- The soft, exchangeable face of an android, with lids and ears; staff pull it off and seat it by hand.
- Datum: head centre on the eye line; x left, z up.
- Skull and jaw beneath: 133 mm wide at the eye line. Magnets of 6 mm sit at (0, 68), (0, -24), (±36, 56), (±62, 22), (±58, -34), and on the jaw at (±24, -88).
- Magnets on moving levers, in open cups with their faces 1.5 mm behind the mask: (±31, 28), (±30, -62), (±42, -59), (0, -51), (0, -77). They shift the skin by up to 6 mm.
- Eyes: 28 mm balls at x = ±32, 66 mm ahead of centre. Lid drives turn out to 15.4 mm radius. Behind each upper lid goes a domed steel foil, 0.25 mm thick and 12 mm wide, whose tabs hook into the drive and take the lid along.
- Jaw opens 15°.
- A reader at (-18, 66) looks for a 10 mm tag, 0.6 thick.
- Must feel like skin. 20 a year.

The face must stretch, feel like skin and peel off, so it is silicone, pressed between a sculpted outer mould and a core shaped like the skull. Plugs on the core form the eyes, mouth and throat.

The basic wall is 2.5 mm; nose and lips are thicker because the outside swells there. Over the eyeballs the lids are only 1 mm thick, so that they can follow their drives. Their inside radius is 15.8 mm, 0.4 mm clear of them; the foils take 0.25 mm of this.

Eighteen pockets take the mating magnets: ten to hold the face, eight to be drawn along. Each is 1.5 mm deep. The ten magnets are 1.5 mm thick; the eight are 3 mm, so that they stand 1.5 mm out into the levers' cups. In front of a pocket's middle about 1 mm of skin is left, or 0.7 mm at the corners of the mouth. The floor is flat under a curved skin, so at the rim this sinks to about 0.8 mm on the chin and 0.5 mm at those corners. A shallow pocket of 10 mm places the tag.

At 5.9 mm the pockets centre a 6 mm magnet but do not hold it: soft silicone squeezed by 0.1 mm grips with less than 0.5 N, and the mating magnet pulls with 3 N or more. Left loose, the magnets would stay behind when the face is peeled off, and the tag would drop out. So magnets, tag and lid foils are glued in with silicone adhesive, the metal primed first. A pocket's floor has 27 mm2: even a pull of 10 N loads the joint with only 0.4 N/mm2, and such adhesive bears 1 N/mm2 or more. Each magnet is tried on its mate before it is glued, so that the right pole faces in. Behind the lids the adhesive may be 0.15 mm thick at most, which is what the foils leave of the 0.4 mm.

The mouth is moulded 4.4 mm open. The mask ends 30 mm behind the head's centre, past the ears, where hair can hide the edge. Plain ovals would not pass for ears, so each ear has a hollow, 16 by 36 mm and 4 mm deep; more than 4 mm of silicone is left behind it.

The model, in CadQuery:

```python
"""Face mask."""

import math
import cadquery as cq

SIDES = {"left": 1, "right": -1}
EYE_Z = 1706
EYE_X = 32
EYE_Y = -66
CLOTH = 1
SKIN = 2.5
LEG = [(300, 55, 121, -6, 64, 2), (345, 54, 122, -7, 66, 2), (440, 46, 131, -14, 80, 2), (545, 32, 138, -24, 96, 2), (590, 28, 133, -31, 88, 2), (635, 24, 129, -44, 74, 2.1),
       (700, 21, 139, -60, 72, 2.1), (785, 14, 157, -82, 78, 2.1), (885, 7, 171, -100, 88, 2.2), (930, 5, 173, -104, 100, 2.3), (956, -4, 174, -106, 108, 2.5), (988, -52, 175, -108, 116, 2.6),
       (1020, -118, 175, -112, 120, 2.5), (1055, -158, 171, -116, 116, 2.35), (1090, -163, 163, -119, 106, 2.3), (1140, -144, 144, -120, 88, 2.3), (1180, -127, 127, -118, 74, 2.3),
       (1218, -118, 118, -116, 68, 2.4)]
TRUNK = [*LEG[-5:], (1260, -119, 119, -116, 70, 2.5), (1300, -121, 121, -115, 77, 2.6), (1340, -121, 121, -113, 85, 2.7), (1380, -121, 121, -110, 92, 2.8),
         (1420, -125, 125, -104, 95, 2.8), (1460, -131, 131, -92, 93, 2.6), (1490, -136, 136, -75, 87, 2.4), (1510, -136, 136, -59, 80, 2.3), (1526, -124, 124, -47, 74, 2.2),
         (1541, -94, 94, -39, 70, 2), (1553, -63, 63, -35, 67, 2), (1568, -49, 49, -33, 65, 2), (1590, -45, 45, -32, 64, 2), (1660, -44, 44, -31, 63, 2)]
BUST_X, BUST_Z, BUST, BUST_W, BUST_UP, BUST_DOWN, BRIDGE = 68, 1386, 64, 70, 112, 78, 0.45
HEAD = [(-107, -9, 9, -73, -52, 2), (-104, -20, 20, -81, -34, 2), (-98, -31, 31, -86, -16, 2), (-88, -43, 43, -87, 8, 2), (-75, -53, 53, -87, 36, 2.05), (-60, -59, 59, -88, 58, 2.15),
        (-45, -63, 63, -88, 74, 2.3), (-25, -67, 67, -87, 88, 2.5), (0, -69, 69, -86, 97, 2.55), (25, -70, 70, -89, 101, 2.5), (50, -69, 69, -86, 99, 2.35), (75, -60, 60, -75, 88, 2.2),
        (95, -44, 44, -54, 68, 2.1), (108, -24, 24, -27, 41, 2), (113, -7, 7, -3, 17, 2)]
BONES = [(30, 3, 19, 11, -3.5), (17, 1, 7, 9, -4), (40, -26, 19, 17, 4.5), (0, -94, 17, 10, 4), (0, -82, 18, 5, -2), (31, 20, 20, 7, 1.5)]
FLESH = [(12, -37, 5.5, 5.5, 5.5), (0, -33, 7, 6.5, 3), (27, -63, 5, 6, -0.8), (0, -50, 3, 5, -1), (0, -56, 20, 12, 2.5)]
NOSE = [(-47, 0, 9), (-44, 2, 9), (-41, 8, 9.5), (-37, 14.5, 10), (-32, 16.5, 10), (-24, 13, 10), (-12, 7, 9), (0, 2.5, 8.5), (10, 1, 9), (22, 0, 12)]  # height, how far forward, half width
MOUTH_Z, MOUTH_W, MOUTH_OPEN, UPPER_LIP, LOWER_LIP, POUT = -62, 24, 4.4, 9, 11, 6
EYE_SLIT = [[(18.5, -2), (24, 3), (32, 5), (40, 3.8), (46, 0.6)], [(46, 0.6), (41, -3.6), (33, -5.4), (25, -4.4), (18.5, -2)]]
LID_R, MASK_BACK = 15.8, 30


def glide(rows, at):
    """The values between rows, on curves that never overshoot them."""
    at = min(max(at, rows[0][0]), rows[-1][0])
    k = max(i for i in range(len(rows) - 1) if rows[i][0] <= at)
    h = rows[k + 1][0] - rows[k][0]
    t, out = (at - rows[k][0]) / h, []
    for c in range(1, len(rows[0])):
        before, here, after = ((rows[j + 1][c] - rows[j][c]) / (rows[j + 1][0] - rows[j][0]) for j in (max(k - 1, 0), k, min(k + 1, len(rows) - 2)))
        p, q = (2 * here * s / (here + s) if here * s > 0 else 0 for s in (before, after))
        out.append((1 + 2 * t) * (1 - t) ** 2 * rows[k][c] + t * t * (3 - 2 * t) * rows[k + 1][c] + h * t * (1 - t) * ((1 - t) * p - t * q))
    return out


def oval(rows, z, turn):
    """The point of the section at z; turn runs from the back (0) over the left side to the front (pi)."""
    x0, x1, y0, y1, n = glide(rows, z)
    r = (abs(math.sin(turn)) ** n + abs(math.cos(turn)) ** n) ** (-1 / n)
    return (x0 + x1 + (x1 - x0) * r * math.sin(turn)) / 2, (y0 + y1 + (y1 - y0) * r * math.cos(turn)) / 2


def bell(*offsets):
    return math.exp(-sum(v * v for v in offsets))


def swell(table, x, z):
    return sum(h * bell((x - side * at) / wide, (z - high) / tall) for at, high, wide, tall, h in table for side in ((1, -1) if at else (1,)))


def trunk(z, turn):
    x, y = oval(TRUNK, z, turn)
    rise = (z - BUST_Z) / (BUST_UP if z > BUST_Z else BUST_DOWN)
    across = (abs(x) - BUST_X) / BUST_W if abs(x) > BUST_X else BRIDGE * math.cos(x / BUST_X * math.pi / 2)
    lift = BUST * bell(1.25 * across ** 2 + 1.25 * rise ** 2 + 0.25) / bell(0.25) * max(0, min(1, -3 * math.cos(turn))) ** 2
    return x, y - lift


def skull(z, turn):
    x, y = oval(HEAD, z, turn)
    return x, y - swell(BONES, x, z) * max(0, -math.cos(turn)) ** 0.7


def face(z, turn):
    x, y = skull(z, turn)
    if math.cos(turn) < 0:
        forward, wide = glide(NOSE, z)
        full = max(0, 1 - (x / (MOUTH_W + 1)) ** 2)
        upper = (z - MOUTH_Z - full * (MOUTH_OPEN / 2 + 0.3 * UPPER_LIP - bell(x / 3))) / (1.5 + 0.45 * UPPER_LIP * full)
        lower = (MOUTH_Z - z - full * (MOUTH_OPEN / 2 + 0.4 * LOWER_LIP)) / (1.5 + 0.45 * LOWER_LIP * full)
        y -= forward * bell(x / wide) + swell(FLESH, x, z) + POUT * full * (bell(upper * abs(upper) ** 0.4) + bell(lower * abs(lower) ** 0.4))
    return x, y


def under(form, z, turn, depth):
    """The point that lies depth below the form's surface, in the plane of its section."""
    x, y = form(z, turn)
    if not depth:
        return cq.Vector(x, y, z)
    (xa, ya), (xb, yb), (xc, yc), (xd, yd) = form(z, turn - 0.02), form(z, turn + 0.02), form(z - 1, turn), form(z + 1, turn)
    run = math.hypot(xb - xa, yb - ya)
    nx, ny = (ya - yb) / run, (xb - xa) / run
    depth *= min(math.hypot(1, ((xd - xc) * nx + (yd - yc) * ny) / 2), 3.2)
    return cq.Vector(x - depth * nx, y - depth * ny, z)


def levels(start, step, end):
    count = max(1, round(abs(end - start) / step))
    return [start + (end - start) * k / count for k in range(count + 1)]


def even(form, low, high, step):
    """Heights of a loft's sections, step apart along the surface: uneven sections make a loft bulge."""
    fine = levels(low, step / 6, high)
    rings = [[(*form(z, k * math.pi / 8), z) for k in range(16)] for z in fine]
    run = [0]
    for a, b in zip(rings, rings[1:]):
        run.append(run[-1] + sum(map(math.dist, a, b)) / 16)
    return [glide(list(zip(run, fine)), s)[0] for s in levels(0, step, run[-1])]


def loop(points):
    return cq.Wire.assembleEdges([cq.Edge.makeSpline(points, periodic=True, parameters=list(range(len(points) + 1)))])


def section(form, z, depth=0, count=24, crowd=0):
    """crowd gathers the points at the front."""
    turns = [2 * math.pi * k / count for k in range(count)]
    return loop([under(form, z, t + crowd * math.sin(t), depth) for t in turns])


def sculpt(form, span, depth=0, count=24, crowd=0):
    """The solid under a form's surface; span: from, to, step."""
    return cq.Solid.makeLoft([section(form, z, depth, count, crowd) for z in even(form, *span)])


def on_front(form, x, z, depth=0):
    """The point of a form's front at x and z."""
    low, high = math.pi / 2, 1.5 * math.pi
    for _ in range(24):
        mid = (low + high) / 2
        low, high = (mid, high) if form(z, mid)[0] > x else (low, mid)
    return cq.Vector(x, form(z, low)[1] + depth, z)


def block(x0, x1, y0, y1, z0, z1):
    return cq.Solid.makeBox(x1 - x0, y1 - y0, z1 - z0, cq.Vector(x0, y0, z0))


def rod(start, way, d, length):
    """A cylinder from start along way: added it is a boss, subtracted a hole."""
    return cq.Solid.makeCylinder(d / 2, length, cq.Vector(start), cq.Vector(way))


def ball(centre, r):
    return cq.Workplane("YZ", origin=centre).sphere(r).val()


def largest(part):
    """What is left of a trimmed shell, without the offcuts."""
    return max(part.Solids(), key=lambda s: s.Volume())


FACE_LEVELS = (-107, 113, 2.6)
EYES = [(side * EYE_X, EYE_Y, 0) for side in SIDES.values()]
MAGNET_D, MAGNET_H, MASK_MAGNET = 6, 1.5, SKIN
SKULL_MAGNETS = [(0, 68), (0, -24), *((side * x, z) for x, z in ((36, 56), (62, 22), (58, -34)) for side in SIDES.values())]
JAW_MAGNETS = [(side * 24, -88) for side in SIDES.values()]
PULLS = {"brow": (31, 28), "smile": (30, -62), "cheek": (42, -59), "upper lip": (0, -51), "lower lip": (0, -77)}
TAG = (-18, 66)
PULL_POINTS = [(side * x, z) for x, z in PULLS.values() for side in ((1, -1) if x else (1,))]


def head_form(depth):
    return sculpt(skull, (-107 + 1.2 * depth, 113 - 1.2 * depth, 6), depth, 40, 0.5)


def on_skull(x, z):
    """A point on the front of the head's form, and the normal pointing out of it."""
    normal = (on_front(skull, x + 1, z) - on_front(skull, x - 1, z)).cross(on_front(skull, x, z + 1) - on_front(skull, x, z - 1))
    return on_front(skull, x, z), normal.normalized()


def face_form():
    return sculpt(face, FACE_LEVELS, 0, 96, 0.82)


def throat(depth):
    """The neck where it enters the head, in the head's frame."""
    return sculpt(trunk, (1575, 1670, 20), depth).moved(cq.Location(cq.Vector(0, 0, -EYE_Z)))


def slit(curves, side=1):
    """An opening through the front of the face."""
    first, second = ([(side * x, z) for x, z in curve] for curve in curves)
    return (
        cq.Workplane("XZ", origin=(0, -120, 0))
        .spline(first)
        .spline(second)
        .close()
        .extrude(-(120 + EYE_Y + 3), clean=False)
        .val()
    )


def mouth():
    half = MOUTH_OPEN / 2
    return slit([[(-MOUTH_W + 1, MOUTH_Z), (-11, MOUTH_Z + 0.8 * half), (0, MOUTH_Z + 0.8 * half), (11, MOUTH_Z + 0.8 * half), (MOUTH_W - 1, MOUTH_Z)],
                 [(MOUTH_W - 1, MOUTH_Z), (11, MOUTH_Z - half), (0, MOUTH_Z - 1.2 * half), (-11, MOUTH_Z - half), (-MOUTH_W + 1, MOUTH_Z)]])


def ear(side):
    hollow = (
        cq.Workplane(cq.Plane(origin=(side * 75, 12, -13), xDir=(0, 1, 0), normal=(side, 0, 0)))
        .ellipse(8, 18)
        .extrude(-4)
    )
    return (
        cq.Workplane(cq.Plane(origin=(side * 62, 13, -14), xDir=(0, 1, 0), normal=(side, 0, 0)))
        .ellipse(13, 26)
        .extrude(13)
        .faces(">X" if side > 0 else "<X")
        .edges()
        .fillet(2.5)
        .cut(hollow)
        .solids()
        .val()
    )


def face_blank():
    blank = face_form().fuse(*(ball(eye, LID_R + 1) for eye in EYES), *(ear(side) for side in SIDES.values()))
    return blank.cut(*(rod(on_front(face, side * 6.5, -41.5, 0.8), (0, -0.5, -1), 4.6, 4) for side in SIDES.values()))


def face_hollows():
    """The skull, the eyeballs, the openings, and the pockets into which the magnets and the tag are glued."""
    pockets = []
    for place in [*SKULL_MAGNETS, *JAW_MAGNETS, *PULL_POINTS]:
        point, normal = on_skull(*place)
        pockets.append(rod(point - normal * (MASK_MAGNET + 1), normal, MAGNET_D - 2 * STRETCH, MAGNET_H + 1))
    point, normal = on_skull(*TAG)
    pockets.append(rod(point - normal * (SKIN - 0.55), normal * -1, 10, 2))
    return [[head_form(SKIN)], [ball(eye, LID_R) for eye in EYES], [mouth(), *(slit(EYE_SLIT, side) for side in SIDES.values()), throat(CLOTH + SKIN)],
            pockets]


def make_face_mask():
    mask = face_blank().cut(block(-90, 90, MASK_BACK, 120, -120, 120))
    for hollows in face_hollows():
        mask = mask.cut(*hollows)
    return largest(mask)


STRETCH = 0.05

result = cq.Workplane(obj=make_face_mask())
```
